Upper half and nose of an SFP+ plug's housing, 400,000 a year. Datum, in mm: x backward from the stop face, z up from the underside.

- Cage: body 13.55 x 8.55, nose at x −47.5; slipped in by feel.
- Host connector: opening underneath at least 11.9 wide, from the nose to x −37.1.
- Lower half: seam z 4.4; round the screw at (−33, 0), a seat at z 1.6; behind x 0, a channel 11.4 wide between cheeks, top limit z 10.65.
- Board: top face z 3.25, a hole 3.6 across at (−33, 0), free for support beyond y ±4.9 at x −34.5 and −18.
- Latch below rises to z 7.3. Its springs, 1.3 inside, at (−4.3, ±3.85), end at z 7.65.
- Ferrule: hexagon 4.6 across flats, corners up and down, x 4.2 to 8.6, axis z 5.6, neck 3.9; pulls backward with 90 N.
- M1.6 x 6 screws from below: (−33, 0), tip z 6.1; (6.4, ±3.95), tips z 7.6.
- Label 24 x 11.6 x 0.1 and, behind x −9.5, a shield band 0.18 thick: neither proud.

Thin walls and many posts suit a zinc die casting, nickel plated so that it conducts.

The nose finds the cage by its slopes: the top falls from 8.55 to 7.2 mm over the last 6.5 mm, and the chin rises 0.8 mm over the last 3 mm. The connector's opening is 12.1 mm wide at the underside.

The roof's inner face, at z = 7.65, is clear of the lifted latch. Pointed spigots, 0.3 mm at the tip and 1.1 mm at the root, find the springs as the shell closes. Posts end 0.05 mm above the board.

The rear head is 11.1 mm wide, which leaves play between the cheeks. Its V saddle grips the ferrule, and the wall behind the hexagon takes the cable's pull: 90 N on about 3.5 mm² is 26 MPa. The rear screws engage 3.2 mm of thread, twice their diameter. Label and band lie in recesses 0.15 and 0.25 mm deep.

The model, in FreeCAD:

```python
"""Top shell."""

import math

import FreeCAD as App
import Part
from FreeCAD import Vector

BODY_W, BODY_H, NOSE_X = 13.55, 8.55, -47.5  # SFP module, SFF-8432
OPENING_X, OPENING_W = -37.1, 12.1  # SFF-8432 opening for the host connector
CARD_Z = 2.25
CARD_T = 1.0
CARD_TOP = CARD_Z + CARD_T
DRAFT, EDGE_R, CHAMFER, FIT, PLAY, SLIDE = 1, 0.4, 0.25, 0.05, 0.1, 0.2
SEAM_Z, RECESS = 4.4, 0.25  # the collar lies in the recess
BLOCK_L = 10
BLOCK_W = 14
BLOCK_TOP = 9.8
CHEEK = 1.3
SLOPE_X, NOSE_TOP = -41, 7.2
CHIN_L, NOSE_LOW = 3, 0.8  # lead-in under the nose
WALL = 0.9
ROOF_Z = 7.65
NOSE_ROOF_Z = 6.3
BLOCK_ROOF_Z = 8.9
ROOM_W, HEAD_W = BODY_W - 2 * WALL, BLOCK_W - 2 * CHEEK - 3 * PLAY
IN_WALL = ROOM_W / 2 + 2 * PLAY  # ribs run into the side walls as far as this
LEDGE_XS = (-34.5, -18)
LEDGE_L = 3.6
LEDGE_Y = 4.9
BENCH_X = 3.3
SCREW_D = 1.6
SCREW_PITCH = 0.35
SCREW_L = 6
TAP_DRILL = SCREW_D - SCREW_PITCH
SCREW_X = -33
BOSS_D = 3.4
BOSS_Z = 1.6
CLAMP_X = 6.4
CLAMP_Y = 3.95
SCREWS = [(SCREW_X, 0, PLAY, BOSS_Z), *[(CLAMP_X, y, SEAM_Z + 2 * SCREW_D - SCREW_L, SEAM_Z) for y in (-CLAMP_Y, CLAMP_Y)]]
TAP_RUN, DRILL_RUN = 0.55, 1.1  # beyond a screw's tip
LATCH_X = -4.3
SPRING_Y = 3.85
SPIGOT_D = 1.1
SPIGOT_TIP = 0.3
SPIGOT_L = 1
COLLAR_X = -9.5
COLLAR_R = 0.75
WAIST_W = BODY_W - 2 * RECESS
FINGER_X = -5.2
CABLE_Z = 5.6
FERRULE_X = 4.2
FERRULE_L = 4.4
FERRULE_AF = 4.6
NECK_D = 3.9
CORNER = FERRULE_AF / math.sqrt(3)  # from the ferrule's axis to the corners of its hexagon
BOARD_GAP = 0.3
LABEL_X = -24.7
LABEL_L = 24
LABEL_W = 11.6
LABEL_R = 0.6
LABEL_SUNK = 0.15


def prism(x0, x1, width, z0, z1, y=0, r=0):
    """A box at y that narrows by the draft from z0 up or down to z1; r rounds all edges but those at z0."""
    depth = abs(z1 - z0)
    inset = lean(depth)
    half = width / 2
    box = Part.makeWedge(x0, 0, -half, -half + inset, x0 + inset, x1, depth, half, half - inset, x1 - inset)
    box = box.rotated(Vector(0, 0, 0), Vector(1, 0, 0), 90 if z1 > z0 else -90).translated(Vector(0, y, z0))
    if r:
        box = box.makeFillet(r, [e for e in box.Edges if abs(e.CenterOfMass.z - z0) > 0.01])
    return box


def side_ribs(x, length, inner, outer, z0, z1):
    """A rib on each side, from y = inner to outer."""
    middle = (inner + outer) / 2
    return [prism(x - length / 2, x + length / 2, outer - inner, z0, z1, y=y) for y in (-middle, middle)]


def peg(x, y, d, z0, z1):
    """A round that narrows by the draft from z0 to z1."""
    depth = abs(z1 - z0)
    return Part.makeCone(d / 2, d / 2 - lean(depth), depth, Vector(x, y, z0), Vector(0, 0, z1 - z0))


def across(points):
    """A side outline (x, z) that runs right across the piece."""
    outline = Part.makePolygon([Vector(x, -BLOCK_W, z) for x, z in points + points[:1]])
    return Part.Face(outline).extrude(Vector(0, 2 * BLOCK_W, 0))


def along(d, x0, x1):
    """A round on the cable's axis."""
    cylinder = Part.makeCylinder(d / 2, x1 - x0)
    return cylinder.rotated(Vector(0, 0, 0), Vector(0, 1, 0), 90).translated(Vector(x0, 0, CABLE_Z))


def drill(at, d, depth):
    """A hole upwards with a 118 degree point."""
    point = d / 2 / math.tan(math.radians(59))
    points = [(0, 0), (d / 2, 0), (d / 2, depth), (0, depth + point), (0, 0)]
    profile = Part.Face(Part.makePolygon([at + Vector(x, 0, z) for x, z in points]))
    return profile.revolve(at, Vector(0, 0, 1), 360)


def lean(height):
    """How far a drafted face leans over a height."""
    return height * math.tan(math.radians(DRAFT))


def long_edges(part, z):
    return [
        e
        for e in part.Edges
        if abs(e.CenterOfMass.z - z) <= 0.01 and abs(e.tangentAt(e.FirstParameter).x) > 0.9999
    ]


def top_openings(part):
    """Cuts the room for the host connector, and the arch over the pairs and the ferrule's neck."""
    return (
        part.cut(prism(NOSE_X - 1, OPENING_X, OPENING_W, 0, NOSE_ROOF_Z, r=EDGE_R))
        .cut(prism(NOSE_X - 1, OPENING_X + 1, OPENING_W, 0, SEAM_Z))
        .cut(prism(-2, BLOCK_L + 1, NECK_D + SLIDE, SEAM_Z, CABLE_Z))
        .cut(along(NECK_D + PLAY, -1.5, BLOCK_L + 0.5))
    )


def saddle(z0, z1):
    """The V in which a shell grips the ferrule's hexagon; its ends take the cable's pull and push."""
    points = [(FERRULE_AF, 0), (0, CORNER), (-FERRULE_AF, 0), (0, -CORNER), (FERRULE_AF, 0)]
    outline = Part.makePolygon([Vector(0, y, CABLE_Z + z) for y, z in points])
    vee = Part.Face(outline).extrude(Vector(BLOCK_L, 0, 0))
    return prism(FERRULE_X - PLAY, FERRULE_X + FERRULE_L + PLAY, FERRULE_AF + SLIDE, z0, z1).common(vee)


shell = (
    prism(NOSE_X, COLLAR_X - PLAY, BODY_W, SEAM_Z, BODY_H)
    .fuse(prism(NOSE_X, OPENING_X - PLAY / 2, BODY_W, SEAM_Z, 0))
    .cut(across([(SLOPE_X, BODY_H), (NOSE_X, NOSE_TOP), (NOSE_X, BODY_H)]))
    .cut(across([(NOSE_X + CHIN_L, 0), (NOSE_X, 0), (NOSE_X, NOSE_LOW)]))
    .removeSplitter()
)
shell = shell.makeChamfer(
    CHAMFER,
    [e for e in shell.Edges if e.CenterOfMass.z > NOSE_TOP and abs(e.CenterOfMass.y) > ROOM_W / 2],
)
shell = shell.fuse(prism(COLLAR_X - 1, -PLAY / 2, WAIST_W, SEAM_Z, BODY_H - RECESS)).removeSplitter()
shell = shell.makeFillet(COLLAR_R, long_edges(shell, BODY_H - RECESS))
shell = shell.fuse(
    prism(FINGER_X + PLAY, -PLAY / 2, WAIST_W, SEAM_Z, BODY_H - RECESS)  # its square corners stop the collar's band
)
shell = shell.fuse(prism(-1, 1, HEAD_W, SEAM_Z, BODY_H - RECESS))
head = prism(-PLAY, BLOCK_L - PLAY, HEAD_W, SEAM_Z, BLOCK_TOP)
shell = shell.fuse(head.makeChamfer(CHAMFER, long_edges(head, BLOCK_TOP))).removeSplitter()

# Rooms for the host connector, the board, the pairs and the ferrule
shell = (
    top_openings(shell)
    .fuse(prism(OPENING_X + PLAY, OPENING_X + PLAY + WALL, ROOM_W - PLAY, SEAM_Z, CARD_TOP + BOARD_GAP))
    .cut(prism(OPENING_X + PLAY + WALL, -1, ROOM_W, SEAM_Z, ROOF_Z, r=EDGE_R))
    .cut(prism(WALL, BENCH_X - SLIDE, HEAD_W - 2 * WALL, SEAM_Z, BLOCK_ROOF_Z, r=EDGE_R))
    .cut(saddle(SEAM_Z, BLOCK_TOP))
    .removeSplitter()
)

# Posts over the board, spring spigots and the screw boss
for x in LEDGE_XS:
    for rib in side_ribs(x, LEDGE_L, LEDGE_Y, (ROOM_W - PLAY) / 2, ROOF_Z, CARD_TOP + FIT):
        shell = shell.fuse(rib)
    for rib in side_ribs(x, LEDGE_L - 3 * PLAY, LEDGE_Y + 3 * PLAY, IN_WALL, ROOF_Z, SEAM_Z):
        shell = shell.fuse(rib)
for y in (-SPRING_Y, SPRING_Y):
    spigot = Part.makeCone(SPIGOT_TIP / 2, SPIGOT_D / 2, SPIGOT_L, Vector(LATCH_X, y, ROOF_Z - SPIGOT_L))
    shell = shell.fuse(spigot)
boss = peg(SCREW_X, 0, BOSS_D, ROOF_Z, BOSS_Z)
boss = boss.makeChamfer(SLIDE, [e for e in boss.Edges if abs(e.CenterOfMass.z - BOSS_Z) <= 0.01])
shell = shell.fuse(boss).removeSplitter()

label_l, label_w = LABEL_L + 2 * PLAY, LABEL_W + 2 * PLAY
label = Part.makeBox(
    label_l, label_w, LABEL_SUNK, Vector(LABEL_X - label_l / 2, -label_w / 2, BODY_H - LABEL_SUNK)
)
label = label.makeFillet(
    LABEL_R + PLAY, [e for e in label.Edges if abs(e.tangentAt(e.FirstParameter).z) > 0.9999]
)
shell = shell.cut(label)

for x, y, head_z, mouth in SCREWS:
    grip = head_z + SCREW_L - mouth
    shell = shell.cut(drill(Vector(x, y, mouth), TAP_DRILL, grip + DRILL_RUN))
    shell = shell.cut(Part.makeCylinder(SCREW_D / 2, grip + TAP_RUN, Vector(x, y, mouth)))

result = shell.removeSplitter()
Part.show(result)
```
